- Inner skin of the left tail panel on a drone with an inverted V-tail. It and an outer skin close over plywood spars and a rib.
- Datum: x forward from the main axle; y along the panel, 0 at the boom and negative toward the apex; z from the panel's middle plane.
- Span: y -26 to -700, where end blocks reach 15 mm into the skins.
- Leading edge: x -1,137 at the boom end, -1,225 at the other. Trailing edge: x -1,356.
- Section: symmetrical, 12 to 13 per cent thick.
- Control surface: 612 mm long, centred at y -345, hinged at x -1,310. It needs the skin cut away to the trailing edge.
- A plywood strip, 3 to 7 mm ahead of the hinge, closes the panel and is bonded to the skin.
- Servo cover: 56 x 80 mm, corners R3, x -1,293 to -1,237, y -405 to -325, standing 0.5 to 3.2 mm proud of this skin.
- Air pressure to 1.5 kPa. 120 a year.

The panel is thin and tapered, with its structure inside, so the skin is 1.0 mm polycarbonate, vacuum-formed in a hollow tool that fixes the outer face. It is a shallow shell without undercuts, and its rims lie 0.08 mm off the middle plane, where it meets the outer skin.

The control surface's notch is 614 mm long, 1 mm free at each end, and runs from the hinge line to the trailing edge. Short stretches of trailing edge remain beyond it, 12 mm at the boom end and 48 mm toward the apex, where the two skins meet.

The servo's window is 56.6 x 80.6 mm, 0.3 mm larger than the cover on every side, with the cover's 3 mm corners. Almost 17 mm of skin stays between window and notch, enough to bond the hinge strip along its whole length. Round the routed openings the wall is 0.8 mm.

The model, in build123d:

```python
"""Tail inner left."""

import math
from functools import cache
from build123d import *

WING_WALL = 1.0
BOND = 0.15  # glue line between a skin and what it lies on
RIM = 0.08  # each skin ends this far from its parting
SEAM = 0.6  # the servo's window is this much longer and wider than its cover
ROUTER_R = 3  # corners of the servo's window
DRESSING = 0.2  # the small skins are drawn this much thinner at their routed edges
BOOM_Y = 590
TAIL_SLOPE = 37.5
TAIL_SPAN = BOOM_Y / math.cos(math.radians(TAIL_SLOPE))
TAIL_TE, TAIL_ROOT_LE, TAIL_APEX_LE = -1356, -1134, -1231
TAIL_DEPTH = 0.055  # half the thickness, per chord
FIN_SPAN, FIN_LE = 150, -1224
TAIL_SKIN = (-700, -26)  # along the panel, which rises from the boom toward -y
RUDDER_Y, RUDDER_L, RUDDER_CHORD = -345, 612, 46
BAY_X = (17, 73)
BAY_Y = (-60, 20)


def steps(first, last, count):
    return [first + (last - first) * k / count for k in range(count + 1)]


def middle(span):
    return (span[0] + span[1]) / 2


def size(span):
    return span[1] - span[0]


def curve(points):
    return Edge.make_spline([Vector(p) for p in points], parameters=list(range(len(points))))


def ring(*runs):
    """A closed outline of splines (lists of points) and corners (single points), joined by straight lines."""
    runs = [[Vector(p) for p in r] if isinstance(r, list) else [Vector(r)] for r in runs]
    edges = []
    for run, following in zip(runs, runs[1:] + runs[:1]):
        edges += [curve(run)] if len(run) > 1 else []
        edges += [Edge.make_line(run[-1], following[0])] if (run[-1] - following[0]).length > 1e-6 else []
    return Wire(edges)


def slab(x=(-3000, 3000), y=(-3000, 3000), z=(-3000, 3000), r=0):
    """A block between the given faces; r rounds its upright edges."""
    block = Solid.make_box(size(x), size(y), size(z), Plane((x[0], y[0], z[0])))
    return block.fillet(r, block.edges().filter_by(Axis.Z)) if r else block


def about(width, centre=0):
    return centre - width / 2, centre + width / 2


RUDDER_HINGE = Pos(TAIL_TE + RUDDER_CHORD, RUDDER_Y, 0)  # on the tail panel


def upper_shape(s):
    """The upper line of every aerofoil, 1 at its crest; s runs from 0 at the leading edge to 1."""
    return 1.5 * math.sqrt(3 * s) * (1 - s) if 0 < s < 1 else 0


def foil_height(le, te, depth, shape, x, inset=0):
    """Height of one side of a section at x, or of the line that lies inset inside it."""
    height = lambda at: WING_WALL + BOND + depth * (le - te) * shape((le - at) / (le - te))
    return min(height(x + inset * math.sin(a)) - inset * math.cos(a) for a in steps(-0.4, math.pi / 2, 14))


def aerofoil(le, te, depth, shape, inset=0):
    """x and height along one side of a section, from nose to tail."""
    places = [le - inset - (le - te - 2 * inset) * (1 - math.cos(a)) / 1.5 for a in steps(0, 2 * math.pi / 3, 12)]
    return [(x, foil_height(le, te, depth, shape, x, inset)) for x in places]


def tail_section(y, upper=True):
    le = TAIL_ROOT_LE + ((TAIL_ROOT_LE - TAIL_APEX_LE) / TAIL_SPAN if y < 0 else (FIN_LE - TAIL_ROOT_LE) / FIN_SPAN) * y
    return le, TAIL_TE, TAIL_DEPTH, upper_shape


def panel_line(section, y, upper, inset=0):
    return [(x, y, z if upper else -z) for x, z in aerofoil(*section(y, upper), inset)]


def panel_skin(section, span, upper):
    """One skin of a tapered panel, with its rim at the parting z = 0."""
    def rib_line(y):
        outer, inner = panel_line(section, y, upper), panel_line(section, y, upper, WING_WALL)
        rim = lambda k: [(line[k][0], y, RIM if upper else -RIM) for line in (outer, inner)]
        return ring(outer, *rim(-1), inner[::-1], *rim(0)[::-1])
    return Solid.make_loft([rib_line(y) for y in span], ruled=True)


def panel_body(section, span, upper, inset=0, past=-RIM):
    """All that lies within one skin's outer face, or within a face inset inside it; it goes on past the parting."""
    def rib_line(y):
        line, z = panel_line(section, y, upper, inset), -past if upper else past
        return ring(line, (line[-1][0], y, z), (line[0][0], y, z))
    return Solid.make_loft([rib_line(y) for y in span], ruled=True)


def surface_notch(length, open_end=False):
    """What a skin gives up to a control surface, in the hinge's frame."""
    return slab((-90, 0), (-length / 2 - 1, length / 2 + 1 + 30 * open_end), about(120), 1.5)


def bay_window():
    return slab(about(size(BAY_X) + SEAM, middle(BAY_X)), about(size(BAY_Y) + SEAM, middle(BAY_Y)), about(120), ROUTER_R)


def tail_skin(upper):
    openings = [surface_notch(RUDDER_L), *[bay_window()] * (not upper)]
    inside = panel_body(tail_section, TAIL_SKIN, upper, WING_WALL - DRESSING, 1)
    with BuildPart() as skin:
        add(panel_skin(tail_section, TAIL_SKIN, upper))
        for opening in openings:
            box = opening.bounding_box()
            add(inside & RUDDER_HINGE * slab((box.min.X - 1, box.max.X + 1), (box.min.Y - 1, box.max.Y + 1)), mode=Mode.SUBTRACT)
            add(RUDDER_HINGE * opening, mode=Mode.SUBTRACT)
    return skin.part


@cache
def make_tail_inner_left():
    return tail_skin(False)


result = make_tail_inner_left()
```
